- Trims the opening round a robot's drive wheel, and closes the gap between body skin and chassis there.
- Measured from the wheel's axle, 90 mm above the ground, and from the robot's centreline.
- Wheel: 90 mm radius, outer face 405 mm off the centreline; it rises and falls 10 mm.
- Skin: 4 mm plastic from 68 mm above the ground up, outer face 403 to 407 mm off the centreline. Above 204 mm its shoulder leans in, to 388 mm at the top of the opening. The opening has 125.6 mm radius; from just above the axle its sides run straight down, leaning out 3 degrees, and end 126.9 mm before and behind the axle at the skin's foot.
- Chassis rim: 4 mm steel, outer face at 397 mm. It begins 96 mm before and behind the axle and reaches from 30 to 67 mm above the ground. For this part it has a tapped M4 hole 107 mm before and behind the axle, 52 mm above the ground.
- Wet floors, and kicks from passing feet.
- The same part fits left and right: 2,000 a year.

The arch has to look solid from outside and bridge from skin to rim, so it is a curved channel, moulded in ABS with 3 mm walls.

The outer wall has 125 mm radius at its inboard edge and, for draft, 124.4 mm at the face: 0.6 to 1.2 mm inside the round of the skin's opening. It runs 19 mm inboard past the rim's face, so no gap shows behind the skin there. Where the rim is in the way this deep wall ends, 68 mm above the ground. The rest of the channel goes on down to 30 mm. From just above the axle the outer wall runs straight down, 0.6 to 1.2 mm inside the opening's straight sides. A wall that stayed round would curve away from them, and leave a wedge open that is 4.5 mm wide at the skin's foot. The inner lip does stay round, so the channel widens from 22 mm at the axle to 44 mm at its feet.

The inner lip has 103 mm radius. The tyre comes within 3 mm of it at the end of its travel. The face stands out to 410 mm, 5 mm beyond the wheel, so a kick meets the arch first.

Two M4 screws, sunk in wells at the feet, hold it to the rim. The stepped ends lean 3 degrees, so that the mould's halves slide shut cleanly.

The part in FreeCAD (millimetres):

```python
"""Wheel arch. About the axle, with y up; z = 0 lies on the chassis rim's outer face, and z points away from the robot."""

import math
import FreeCAD as App
import Part
from FreeCAD import Vector

SIDES = (1, -1)


def tan(angle):
    return math.tan(math.radians(angle))


HALF_W = 407
SKIN_Z = 68
SHUT_OFF = 3  # the lean of edges along which a mould's halves slide shut
ARCH_COVE_R = 1.5
WHEEL_D = 180
AXLE_Z = WHEEL_D / 2
ARCH_R, ARCH_IN_R, ARCH_CROWN_R, ARCH_WALL = 125, 103, 109, 3
ARCH_XS, ARCH_FOOT_Z, ARCH_SCREW = (378, 404, 410), 30, (107, 52)
RIM_INSET = 10
RIM_X = HALF_W - RIM_INSET
CLEAR = {3: 3.4, 4: 4.5, 5: 5.5, 6: 6.6, 8: 9, 10: 11}  # ISO 273, medium


def outline(points):
    return Part.Face(Part.makePolygon(points + points[:1]))


def turned(points):
    """Revolves a half section of (radius, z) about z. The seam lies below the axle, clear of the arch."""
    section = outline([Vector(0, -r, z) for r, z in points])
    return section.revolve(Vector(0, 0, 0), Vector(0, 0, 1), 360)


def level_edges(shape, low, high):
    """The edges that lie flat, at a z between low and high."""
    return [e for e in shape.Edges if e.BoundBox.ZLength < 0.01 and low < e.CenterOfMass.z < high]


def arch_end(height, z):
    """What lies under that height above the floor, from the rim's face to z; its edge leans."""
    y = height - AXLE_Z
    points = [(-2 * ARCH_R, 0), (y, 0), (y + abs(z) * tan(SHUT_OFF), z), (-2 * ARCH_R, z)]
    return outline([Vector(-2 * ARCH_R, py, pz) for py, pz in points]).extrude(Vector(4 * ARCH_R, 0, 0))


def arch_row(r, z):
    """Round above the axle, with sides that run straight down beside those of the skin's opening. The arc that closes it lies below the feet."""
    lean = math.radians(SHUT_OFF)
    low = r + AXLE_Z * math.sin(lean)
    x, y = r * math.cos(lean), r * math.sin(lean)
    foot, rise = low * math.cos(lean), low * math.sin(lean)
    up = Vector(0, 0, 1)
    return Part.Wire([
        Part.makeCircle(r, Vector(0, 0, z), up, SHUT_OFF, 180 - SHUT_OFF),
        Part.makeLine(Vector(-x, y, z), Vector(-foot, rise - AXLE_Z, z)),
        Part.makeCircle(low, Vector(0, -AXLE_Z, z), up, 180 - SHUT_OFF, 360 + SHUT_OFF),
        Part.makeLine(Vector(foot, rise - AXLE_Z, z), Vector(x, y, z)),
    ])


inner, edge, crown = (x - RIM_X for x in ARCH_XS)
screws = [(s * ARCH_SCREW[0], ARCH_SCREW[1] - AXLE_Z) for s in SIDES]


def arch_body():
    body = Part.makeLoft([arch_row(ARCH_R, inner), arch_row(ARCH_R - 0.6, edge), arch_row(ARCH_CROWN_R, crown)], True, True)
    body = body.cut(turned([(0, inner), (ARCH_IN_R, inner), (ARCH_IN_R, 0), (ARCH_IN_R + 0.3, crown), (0, crown)]))  # the inner lip stays round
    body = body.makeFillet(2, level_edges(body, 1, crown + 1))
    for x, y in screws:
        body = body.cut(Part.makeCone(4.2, 4.5, crown, Vector(x, y, ARCH_WALL)))
    return body.cut(arch_end(ARCH_FOOT_Z, crown + 1))


room = Part.makeLoft([arch_row(ARCH_R - ARCH_WALL, inner), arch_row(ARCH_R - 0.6 - ARCH_WALL, edge - 2.2), arch_row(ARCH_CROWN_R - 0.6, crown - ARCH_WALL)], True, True)
room = room.cut(turned([(0, 0), (ARCH_IN_R + ARCH_WALL - 0.2, 0), (ARCH_IN_R + ARCH_WALL, crown - ARCH_WALL), (0, crown - ARCH_WALL)]))
room = room.makeFillet(ARCH_COVE_R, level_edges(room, 1, crown))
for x, y in screws:
    room = room.cut(Part.makeCone(6, 6.3, crown, Vector(x, y, 0)))

arch = arch_body().cut(room)
arch = arch.cut(arch_end(SKIN_Z, inner))
for x, y in screws:
    arch = arch.cut(Part.makeCylinder(CLEAR[4] / 2, crown, Vector(x, y, 0)))

result = arch
Part.show(result)
```
